- Holds 2 to 4 L of stirred culture at 37 °C, in a bioreactor of the 5 litre size. Users watch the culture and read its volume from the front.
- Datum: the lid's underside, on the axis.
- Support: a silicone cushion, 184 to 202.5 mm across, its top 12 mm down. It lies in a steel ring with a 183 mm bore and a 203 mm recess. The vessel goes in from above.
- Seal: a 5 mm O-ring in a lid groove 3 mm deep, 173 to 187 mm across. It needs a gap of 1 mm between lid and vessel.
- Inside: a baffle cage 146 mm across. A draw-off tube ends 266 mm down, near the axis.
- Bench: 312 mm down.
- Pressure: 0.5 bar if the exhaust blocks. Steam at 121 °C for 20 minutes.
- 150 a year.

Clear walls, steam and sudden changes of temperature point to borosilicate glass. Heavy-wall tube is worked on a glass lathe and annealed, and the top of the flange is ground flat for the O-ring.

- **Body, 170 mm with a 6 mm wall:** 158 mm inside leaves 6 mm round the cage, and the outside passes the 183 mm ring.
- **Height, 291 mm:** it holds 5.3 L to the rim, so 4 L leaves room for foam. The draw-off tube ends 20 mm above the bottom.
- **Dished bottom:** at 0.5 bar it sees 0.05 × 155 × 1.38 / (2 × 6) = 0.9 MPa. A flat one of 6 mm would see 0.75 × 0.05 × 79² / 6² = 6.5 MPa.
- **Flange, 200 × 11 mm:** it fills the 12 mm under the lid but for the 1 mm gap. The 6 mm fillet below ends at 182 mm, inside the cushion. Its bending over the cushion is to be tested. Its three edges, one at the bore and two at the rim, each have a 1 mm bevel, as square ones would chip and cut hands. That leaves the top flat from 160 to 198 mm across, which covers the O-ring's groove.
- **Marks from 1 to 4 L:** only 0.1 mm deep and frosted, so that they start no crack. Seven marks alike would have to be counted, so 1, 2, 3 and 4 are frosted beside the whole litres, 6 mm high and no deeper.

CAD program (CadQuery, mm):

```python
"""Vessel. z = 0 is the outside of its bottom, 292 mm below the lid's underside, and z points up; the front faces -Y."""

from math import atan2, cos, radians, sin
import cadquery as cq

GLASS_D = 170
GLASS_WALL = 6
GLASS_H = 291
RIM_D, RIM_T, RIM_BEVEL = 200, 11, 1
DISH = GLASS_D / 4
LITRE_MARKS, MARK_W, MARK_DEEP, MARK_FACETS = (1, 1.5, 2, 2.5, 3, 3.5, 4), 1, 0.1, (-2.5, 2.5)  # only frosted, so that they start no crack
FIGURE_TURN = -8  # degrees, to the left of the marks
FIGURES = {  # outlines, 6 high with strokes 1 wide
    1: [(-1.5, 3), (0.5, 3), (0.5, -3), (-0.5, -3), (-0.5, 2), (-1.5, 2)],
    2: [(-2, 3), (2, 3), (2, -0.5), (-1, -0.5), (-1, -2), (2, -2), (2, -3), (-2, -3), (-2, 0.5), (1, 0.5), (1, 2), (-2, 2)],
    3: [(-2, 3), (2, 3), (2, -3), (-2, -3), (-2, -2), (1, -2), (1, -0.5), (-2, -0.5), (-2, 0.5), (1, 0.5), (1, 2), (-2, 2)],
    4: [(-2, 3), (-1, 3), (-1, 0.5), (1, 0.5), (1, 3), (2, 3), (2, -3), (1, -3), (1, -0.5), (-2, -0.5)],
}


def mark_heights():
    r, dish = GLASS_D / 2 - GLASS_WALL, DISH - GLASS_WALL
    return [round(DISH + litres * 1e6 / (3.1416 * r**2) - dish * 2 / 3, 1) for litres in LITRE_MARKS]


def dished(inset):
    """Crown and knuckle of the torispherical bottom: start, then the middle and end of each arc."""
    knuckle = 0.18 * GLASS_D
    across, up = GLASS_D / 2 - knuckle, DISH - knuckle
    crown = knuckle + (across**2 + up**2) / (2 * up)
    meet = atan2(across, crown - DISH)
    return [*[((crown - inset) * sin(a), crown - (crown - inset) * cos(a)) for a in (0, meet / 2, meet)],
            *[(across + (knuckle - inset) * sin(a), DISH - (knuckle - inset) * cos(a)) for a in (1, radians(90))]]


r, bore = GLASS_D / 2, GLASS_D / 2 - GLASS_WALL
outer, inner = dished(0), dished(GLASS_WALL)
vessel = (
    cq.Workplane("XZ")
    .moveTo(*outer[0])
    .threePointArc(outer[1], outer[2])
    .threePointArc(outer[3], outer[4])
    .lineTo(r, GLASS_H - RIM_T - GLASS_WALL)
    .tangentArcPoint((r + GLASS_WALL, GLASS_H - RIM_T), relative=False)
    .lineTo(RIM_D / 2 - RIM_BEVEL, GLASS_H - RIM_T)
    .lineTo(RIM_D / 2, GLASS_H - RIM_T + RIM_BEVEL)
    .lineTo(RIM_D / 2, GLASS_H - RIM_BEVEL)
    .lineTo(RIM_D / 2 - RIM_BEVEL, GLASS_H)
    .lineTo(bore + RIM_BEVEL, GLASS_H)
    .lineTo(bore, GLASS_H - RIM_BEVEL)
    .lineTo(*inner[4])
    .threePointArc(inner[3], inner[2])
    .threePointArc(inner[1], inner[0])
    .close()
    .revolve(360, (0, 0, 0), (0, 1, 0))
)

marks = (
    cq.Workplane("XY", origin=(0, -r, 0))
    .pushPoints([(0, 0, z) for z in mark_heights()])
    .box(10, 2 * MARK_DEEP, MARK_W)
)
for a in MARK_FACETS:
    vessel = vessel.cut(marks.rotate((0, 0, 0), (0, 0, 1), a))

for litres, z in zip(LITRE_MARKS, mark_heights()):
    if litres in FIGURES:
        figure = (
            cq.Workplane("XZ", origin=(0, MARK_DEEP - r, z))
            .polyline(FIGURES[litres])
            .close()
            .extrude(2 * MARK_DEEP)
        )
        vessel = vessel.cut(figure.rotate((0, 0, 0), (0, 0, 1), FIGURE_TURN))

result = vessel
```
